Rain that drips through the air intake of our power station collects in a pan, and this tube takes it out through the side of the case. Measure along the tube from the bottom of the pan's push-in elbow. The elbow takes 6 mm tube, 14 mm deep, and its own passage is 4 mm. A thin panel with a 6.5 mm hole stands at 39 mm. The case wall's outer face is at 55.6 mm, with a 12.3 mm hole. A rubber drain is then snapped into that hole and over the tube; it grips with a 5.3 mm bore, which ends in a shoulder at 60.6 mm. All of this lies in one straight line. The tube is pushed in from outside, once the chassis is in the case. Water must leave beyond the wall, never inside it. Expect −10 to 40 °C, no pressure, and 1,200 tubes a year.

This is a straight 60 mm length of nylon air tube, 6 mm outside and 4 mm inside, cut square.

The elbow sets the outside diameter. Nylon with a 1 mm wall is stiff enough for the elbow's collet to grip without crushing it, and to be pushed home from outside the case. The 4 mm bore continues the elbow's own passage, so there is no narrower step where dirt could catch.

The length follows from the line of parts. Fourteen millimetres sit in the elbow. The end then stands 60 − 55.6 = 4.4 mm outside the wall, so the water can't run back into the case. It also stops 0.6 mm short of the drain's shoulder at 60.6 mm, so the drain can seat fully against the wall while its 5.3 mm bore stretches over the tube and seals.

The model, in CadQuery:

```python
"""Drip tube."""

import cadquery as cq

HOSE_D = 6
HOSE_BORE = 4
DRAIN_TUBES = (33, 60)

result = (
    cq.Workplane("XY")
    .circle(HOSE_D / 2)
    .circle(HOSE_BORE / 2)
    .extrude(DRAIN_TUBES[1])
)
```
